On each side of a cable duct, a 1.5 mm sheet steel wall hangs in front of a steel beam, and a single M4 × 45 screw near one end draws it toward the beam. The gap from the beam's face to the sheet's inner face is 38.5 mm, and it must stay so when the screw is tightened to about 2 kN. The sheet has a 4.5 mm hole and the beam's 4 mm wall is tapped; both are on the screw's axis. Indoors, dry; 200 a year.

Without a support the screw would pull the thin sheet inward, so the piece has to be a strut round the screw.

I saw it from stock aluminium tube, 8 mm outside with a 1.5 mm wall, and tumble off the burrs. The 5 mm bore slips over an M4 screw, and the 8 mm end bears on the sheet round its 4.5 mm hole with a rim of 1.5 mm.

The length is the gap itself, 38.5 mm. With the 1.5 mm sheet that uses 40 mm of the screw, and the last 5 mm pass through the beam's thread.

The tube's section is π/4 × (8² − 5²) = 31 mm², so 2 kN presses it with 65 MPa, well below what 6061-T6 bears. A turned spacer would do no more and cost another operation.

The model, in build123d:

```python
"""Link spacer."""

from collections import namedtuple
from build123d import *

CORNER_R = 57
GROOVE = (53, 55)
SHEET = 1.5
Room = namedtuple("Room", "x half_x half_y")
RISER = Room(0, 148, 148)
LINK_HALF = 100
BEAM = (120, 60)
COLUMN = 200


def outline(points, plane=Plane.XY):
    return plane * Face(Wire.make_polygon([(u, v, 0) for u, v in points]))


def profile(*points):
    """Half the section of a round piece, from (diameter, z) points."""
    return outline([(d / 2, z) for d, z in points], Plane.XZ)


GROOVE_AT = CORNER_R - GROOVE[0]  # only for the riser spacer, another piece
SPACERS = {"Riser spacer": RISER.half_y - GROOVE_AT - COLUMN / 2, "Link spacer": LINK_HALF - SHEET - BEAM[0] / 2}
name = "Link spacer"
inner = 5
outer = 8
z0 = 0
z1 = SPACERS[name]

with BuildPart() as ring:
    revolve(profile((inner, z0), (outer, z0), (outer, z1), (inner, z1)), Axis.Z)

result = ring.part
```
